- Closes the underside of a micro servo and keeps its lead from being pulled out.
- Datum: centre of the base, y along, z up, in mm.
- The case above meets it at z 5.5, outline 12.1 x 23.3. Case ribs reach down inside to z 4.7 at y -7.8 and 2.4, 10.2 apart over their outer faces. From each rib a 0.6 stud at x ±4.75 goes on past the board's edge to z 3.6.
- Four screws enter from below at (±4.85, ±10.45): 1.1 shank, head 2.1 across and 0.8 high. Nothing may stand below the base.
- Motor at (0, 6.9): 10 across, 8 over y-facing flats, end at z 2.8, with a 3.5 tail to z 2.2. Its terminals at x ±3.4 reach z 1.8; their 0.6 wires run from there under the board, as low as z 1.7.
- Circuit board: underside at z 3.9, 10 wide, y -9.1 to 2.7. It must not drop off its seat above.
- Lead: three 1.1 cores side by side leave at the -y end, under a 3.6 wide tongue of the case that ends at z 1.8. The tongue's end spans y -11.6 to -10.8, with both of these edges chamfered 0.2.
- 200,000 a year, used in humid air.

A shallow tray does this job, moulded in PA6 with a 0.9 mm floor and walls. The motor's pocket thins the end wall behind it to 0.6 mm and leaves 0.3 mm beside the two screw holes there, both over a short enough stretch for PA6 to fill.

The screw heads sit in open corner recesses 0.8 mm deep, as deep as the heads are high, so the base has nothing standing out. A column over each recess carries the clamping force up to the case.

Ledges on the side walls end at 3.7 mm, 0.2 mm under the board, so it cannot leave its seat and is not bent by the cover either. Two rests stop 0.3 mm short of the motor's end for the same reason.

The lead leaves by a 3.7 mm slot in the end wall that also notches the floor. Just inside it a lip rises to 1.7 mm. The tongue comes down in front of it, so the cores are kinked between the two and squeezed by about a fifth: the tongue's chamfer leaves them a gap of 0.88 mm. A tug is meant to end at the lip. A lip of 1.5 mm would leave a gap of 0.98 mm and squeeze the cores by only a tenth, which is little to hold them with, since moulding scatter can take much of it away. The base curves up slightly at this end.

The part in CadQuery (millimetres):

```python
"""Bottom cover."""

import math
import cadquery as cq

WIDTH, LENGTH = 12.0, 23.2  # half-way up the middle case
BOTTOM_H, MIDDLE_H = 5.5, 10.5
DECK_Z = BOTTOM_H + MIDDLE_H  # top of the case above, whose deck the motor sits under
WALL = 0.9
DECK_T = 1.2
DRAFT = 0.5
CORNER_R = 0.4
RIM_R = 0.15
SEAM_BREAK = 0.08
INSIDE_R, BREAK = 0.25, 0.1
SHORT_LEAD_IN = 0.2


def lean(height):
    """How far a drafted wall moves in over its height."""
    return height * math.tan(math.radians(DRAFT))


LOW_SEAM = (WIDTH + lean(MIDDLE_H), LENGTH + lean(MIDDLE_H))
SCREW_X, SCREW_Y = 4.85, 10.45
SCREWS = [(sx * SCREW_X, sy * SCREW_Y) for sy in (-1, 1) for sx in (-1, 1)]
SCREW_HEAD_H = 0.8
SCREW_CLEAR_D = 1.2
COLUMN_REACH, COLUMN_SINK = 1.2, 0.65  # from a screw to its column's inner faces, and to its outer ones
RECESS_REACH, RECESS_H, RECESS_R = 1.15, SCREW_HEAD_H, 0.9
HEEL_L, HEEL_RISE = 2.3, 0.65  # the base curves up toward the cable end
SLOT_W = 3.7
SLOT_REACH = 1.6
GRIP_H = 1.7  # the lip that squeezes the lead by a fifth against the tongue's chamfer and kinks it there
DIMPLE_D, DIMPLE_DEPTH, NUB_D, NUB_SINK = 1.7, 0.3, 0.8, 0.12
RIB_W = 0.8
RIB_REACH = 1.0
MOTOR_REST_L = 3.0
MOTOR_REST_PITCH = 5.6
MOTOR_REST_PLAY = 0.3
MOTOR_Y = 6.9
END_PLAY = 0.05
MOTOR_D, MOTOR_FLATS, MOTOR_L, MOTOR_PLAY = 10, 8, 12, 0.05  # M10 can
POCKET_PLAY, POCKET_FLAT_W = MOTOR_PLAY + lean(MIDDLE_H - DECK_T), 5.8  # at the pocket's mouth
MOTOR_Z = DECK_Z - DECK_T
BOARD_Z = 3.9
BOARD_PLAY = 0.2
BOARD_LEDGES_Y = (-6.2, 0.4)


def level(z):
    return cq.Workplane("XY", origin=(0, 0, z))


def case_outline(size, z, inset=0.0):
    width, length = (side - 2 * inset - 2 * CORNER_R for side in size)
    return level(z).rect(width, length).offset2D(CORNER_R)


def squares(z, reach, side, radius):
    """Four rounded squares, one at each screw, whose inner faces lie at the reach from it."""
    return (
        level(z)
        .rarray(2 * (SCREW_X - reach) + side, 2 * (SCREW_Y - reach) + side, 2, 2)
        .rect(side - 2 * radius, side - 2 * radius)
        .offset2D(radius)
    )


def corner_squares(z, reach, radius):
    """A rounded square over each corner of the case, reaching in past its screw."""
    return squares(z, reach, 4 * reach, radius)


def columns(z, reach=COLUMN_REACH):
    """The four screw columns, each sunk into the two walls of its corner."""
    return squares(z, reach, reach + COLUMN_SINK, CORNER_R)


def side_ribs(z, places):
    """Ribs on both long walls, each sunk half-way into its wall."""
    x = WIDTH / 2 - WALL + (WALL / 2 - RIB_REACH) / 2
    return level(z).pushPoints([(side * x, y) for side in (-1, 1) for y in places]).rect(RIB_REACH + WALL / 2, RIB_W)


def motor_pocket(z, depth):
    """The motor's pocket, widest at the lower seam, with two flats that face along y."""
    mouth = level(z).center(0, MOTOR_Y)
    can = mouth.circle(MOTOR_D / 2 + POCKET_PLAY).extrude(-depth, taper=DRAFT)
    flats = (
        level(z)
        .center(0, MOTOR_Y)
        .rect(2 * MOTOR_D, MOTOR_FLATS + 2 * POCKET_PLAY)
        .extrude(-depth, taper=DRAFT)
    )
    return can.intersect(flats)


def pocket_lead_in(z):
    """A chamfer on the wall that lies on each of the can's flats, from the mouth at z into the pocket."""
    half, flare = MOTOR_FLATS / 2 + POCKET_PLAY, SHORT_LEAD_IN
    return (
        cq.Workplane("YZ")
        .polyline([
            (MOTOR_Y - half - flare, z),
            (MOTOR_Y + half + flare, z),
            (MOTOR_Y + half - flare, z - 2 * flare),
            (MOTOR_Y - half + flare, z - 2 * flare),
        ])
        .close()
        .extrude(POCKET_FLAT_W / 2, both=True)
    )


def cable_slot():
    """The slot in the bottom cover's end wall, which also notches its floor."""
    return level(BOTTOM_H).center(0, -LENGTH / 2).rect(SLOT_W, 2 * SLOT_REACH).extrude(-BOTTOM_H, taper=DRAFT)


def under_heel():
    """What the base loses where it curves up toward the cable end."""
    start, end = HEEL_L - LENGTH / 2, -LENGTH / 2 - END_PLAY
    half_turn = math.atan2(HEEL_RISE, start - end)
    radius = (start - end) / math.sin(2 * half_turn)
    middle = (start - radius * math.sin(half_turn), radius * (1 - math.cos(half_turn)))
    return (
        cq.Workplane("YZ")
        .moveTo(start, 0)
        .threePointArc(middle, (end, HEEL_RISE))
        .lineTo(end, 0)
        .close()
        .extrude(WIDTH, both=True)
    )


def cover_lead_in():
    """The lead-in of the bottom cover's opening, between walls and columns."""
    flare = SHORT_LEAD_IN
    width, length = (side - 2 * (WALL - flare) for side in LOW_SEAM)
    mouth = level(BOTTOM_H).rect(width, length).extrude(-2 * flare, taper=45)
    posts = corner_squares(BOTTOM_H - 2 * flare, COLUMN_REACH + flare, CORNER_R + flare).extrude(2 * flare, taper=45)
    return mouth.cut(posts)


cover = (
    case_outline(LOW_SEAM, BOTTOM_H)
    .extrude(-BOTTOM_H, taper=DRAFT)
    .faces(">Z")
    .edges()
    .chamfer(SEAM_BREAK)
    .cut(under_heel())
)
cover = (
    cover.edges()
    .filter(lambda e: e.BoundingBox().zmax < RECESS_H)
    .filter(lambda e: abs(e.Center().y + LENGTH / 2 - HEEL_L) > BREAK)
    .fillet(RIM_R)
)
cavity = (
    case_outline(LOW_SEAM, BOTTOM_H, WALL)
    .extrude(-(BOTTOM_H - WALL), taper=DRAFT)
    .faces("<Z")
    .edges()
    .fillet(INSIDE_R)
)
cover = cover.cut(cavity)

# screw columns, over open recesses for the heads
cover = (
    cover.union(columns(WALL).extrude(BOTTOM_H - WALL, taper=DRAFT))
    .cut(cover_lead_in())
    .union(columns(WALL, RECESS_REACH + WALL).extrude(RECESS_H))
    .cut(corner_squares(0, RECESS_REACH, RECESS_R).extrude(RECESS_H))
    .cut(level(0).pushPoints(SCREWS).circle(SCREW_CLEAR_D / 2).extrude(BOTTOM_H))
)

# ledges that keep the board on its studs, and two rests behind the motor
rests = (
    level(WALL)
    .pushPoints([(0, MOTOR_Y + side * MOTOR_REST_PITCH / 2) for side in (-1, 1)])
    .rect(MOTOR_REST_L, RIB_W)
    .extrude(MOTOR_Z - MOTOR_L - WALL - MOTOR_REST_PLAY)
)
lip = (
    level(WALL)
    .center(0, SLOT_REACH + (RIB_W - LENGTH) / 2)
    .rect(SLOT_W, RIB_W)
    .extrude(GRIP_H - WALL, taper=DRAFT)
    .faces(">Z")
    .edges()
    .fillet(RIM_R)
)
cover = (
    cover.union(side_ribs(WALL, BOARD_LEDGES_Y).extrude(BOARD_Z - BOARD_PLAY - WALL))
    .union(rests)
    .cut(motor_pocket(BOTTOM_H, BOTTOM_H - (MOTOR_Z - MOTOR_L - MOTOR_REST_PLAY)))
    .cut(pocket_lead_in(BOTTOM_H))
    .cut(cable_slot())
    .union(lip)
)

# the dimple and its nub, with the floor raised behind it
raised = cq.Solid.makeCone(DIMPLE_D / 2 + WALL, DIMPLE_D / 2, DIMPLE_DEPTH, cq.Vector(0, 0, WALL))
dimple = cq.Solid.makeCone(DIMPLE_D / 2, DIMPLE_D / 2 - DIMPLE_DEPTH / 2, DIMPLE_DEPTH)
cover = (
    cover.union(cq.Workplane(obj=raised))
    .cut(cq.Workplane(obj=dimple))
    .union(level(NUB_SINK).circle(NUB_D / 2).extrude(DIMPLE_DEPTH))
)

result = cover
```
